- It fastens the heel of a leaf spring to a brass lever, for good and without any play.
- Stack, from the head's seat: 1.9 mm of brass, then 0.8 mm of hardened stainless leaf. Both have 2.5 mm holes.
- Head side: a round recess of 4.8 mm diameter in the lever's outer face, where fingers pass.
- Leaf side: a heel 7.4 mm wide. The lever's walls rise about 1.1 mm above it, and a rubber bumper may land there, so nothing should stand higher.
- Pull along the axis: an estimated 430 N at each closing, 20,000 times. The leaf tries to lift just ahead of the fastening.
- Sweat. 100,000 a year.

Nothing here ever has to come apart, and there is only 1.1 mm of height above the leaf, so I use a solid rivet, cold headed from 304 stainless wire. It is ductile enough to be spun at assembly and does not rust.

The shank is 2.4 mm in the 2.5 mm holes and 2.7 mm long under the head, exactly the stack. The pull gives 430 / 4.52 mm² = 95 MPa in it.

The tail matters most. It is spun to 4.6 mm diameter, with a rim 0.8 mm thick and a crown of 1.0 mm, so it stays within the walls. Its breadth holds the heel down further toward the spring, and its thick rim resists being bent up by the pull.

The 4.5 mm head fits its recess and is domed to 1.2 mm, with no sharp edge for the fingers.

The part in CadQuery (millimetres):

```python
"""Leaf rivet."""

import math

import cadquery as cq

RIVET_HOLE = 2.5
RIVET_SEAT_Z = 2.3
LEAF_THICK = 0.8
HEEL_Z = 4.2
RIVET_PLAY = 0.1
RIVET_D = RIVET_HOLE - RIVET_PLAY
LEAF_RIVET = dict(d=RIVET_D, length=HEEL_Z + LEAF_THICK - RIVET_SEAT_Z, head=(4.5, 1.2, 0.5), tail=(4.6, 1, 0.8))


def crown_mid(size):
    """Radius and height of a point halfway out on the domed crown."""
    diameter, height, rim = size
    rise = height - rim
    sphere_r = ((diameter / 2) ** 2 + rise**2) / (2 * rise)
    x = diameter / 4
    return x, height - sphere_r + math.sqrt(sphere_r**2 - x**2)


def rivet(d, length, head, tail):
    """Origin under the head, shank toward -Z."""
    head_x, head_z = crown_mid(head)
    tail_x, tail_z = crown_mid(tail)
    return (
        cq.Workplane("XZ")
        .moveTo(0, head[1])
        .threePointArc((head_x, head_z), (head[0] / 2, head[2]))
        .lineTo(head[0] / 2, 0)
        .lineTo(d / 2, 0)
        .lineTo(d / 2, -length)
        .lineTo(tail[0] / 2, -length)
        .lineTo(tail[0] / 2, -length - tail[2])
        .threePointArc((tail_x, -length - tail_z), (0, -length - tail[1]))
        .close()
        .revolve(360, (0, 0, 0), (0, 1, 0))
    )


result = rivet(**LEAF_RIVET)
```
